Keep the sea out of the instrument bay: we need the gasket between the fore hatch and its rim. The rim is flat round an opening 296 mm long, 178 wide at the aft end and 130 at the front, its corners rounded to a 10 mm radius. Both faces bear over at least 16 mm outward from that opening. Hard stops hold them 2 mm apart when the hatch is screwed down. The stops are 9 mm across and stand, measured from the opening's aft edge and the centreline, at 15, 148 and 281 mm forward and 95.6, 85 and 76 mm to either side. The hatch comes off on every trip, in sun and salt spray. Four a year, plus spares.

Closed-cell EPDM foam suits this: it soaks up no water, stands sun and salt, and closes under light screws. I cut it from 3 mm sheet. Squeezed to the 2 mm between the stops, it loses a third of its thickness, enough to take up small errors in two large flat faces.

The ring is 16 mm wide at its ends, and along its sides from 15 mm aft to 17 mm forward: about the full band on which both faces bear. Its inner edge follows the opening. Six 9.4 mm holes let the stops through with 0.2 mm all round, so the foam surrounds each screw and never sits under a stop. In line with the other four, the aft pair of stops would stand 94 mm either side of the centreline, and their holes would leave only 1.6 mm of foam toward the opening, about half the sheet's thickness: water that creeps down a screw could pass there. So this pair stands 1.5 mm farther out, at 95.6 mm, with its screws and these holes: that leaves 3.1 mm toward the opening and 2.4 mm outside. The rim's stops and the hatch's screws must be made to the same `hatch_screws` as this seal, as a stop at 94 mm would pinch the foam.

Laser cutting needs no die, and a new outline is only a new file. As one closed ring the seal has no butt joint to leak.

The part in FreeCAD (millimetres):

```python
"""Fore seal. x = 0 is the centreline, y runs forward with the opening's aft edge at y = 232, and z runs up from the rim's face."""

import FreeCAD as App
import Part
from FreeCAD import Vector


def polygon(*points):
    corners = [Vector(x, y, 0) for x, y in points]
    return Part.Face(Part.makePolygon(corners + corners[:1]))


SLOT = 0.2  # play all round each stop
HATCHES = {"Fore": (205, 555, 362, 110, 86), "Aft": (-990, -660, 392, 70, 93)}  # y from, to, sill, half breadths there
STOP_D = 9
STOP_SHIFT = 1.5  # the fore hatch's aft pair stands this much farther out, which leaves 3.1 of foam toward the opening
SEAL_T = 3
SEAL_W = 16


def hatch_ring(which, inset):
    y0, y1, _, b0, b1 = HATCHES[which]
    face = polygon((-b0 + inset, y0 + 6 + inset), (b0 - inset, y0 + 6 + inset), (b1 - inset, y1 - 6 - inset), (-b1 + inset, y1 - 6 - inset))
    plate = face.extrude(Vector(0, 0, SEAL_T))
    corners = [e for e in plate.Edges if abs(e.CenterOfMass.z - SEAL_T / 2) < 1e-4]
    return plate.makeFillet(10, corners)


def hatch_screws(which):
    """They place the rim's stops, the hatch's screws and the seal's holes alike."""
    y0, y1, _, b0, b1 = HATCHES[which]
    return [(s * (b0 + (b1 - b0) * f - 5 - SEAL_W / 2 + STOP_SHIFT * (which == "Fore" and f == 0.12)), y0 + (y1 - y0) * f) for f in (0.12, 0.5, 0.88) for s in (-1, 1)]


which = "Fore"

# drawn before it is squeezed
seal = hatch_ring(which, 5).cut(hatch_ring(which, 5 + SEAL_W))
for x, y in hatch_screws(which):
    seal = seal.cut(Part.makeCylinder(STOP_D / 2 + SLOT, SEAL_T, Vector(x, y, 0)))

result = seal
Part.show(result)
```
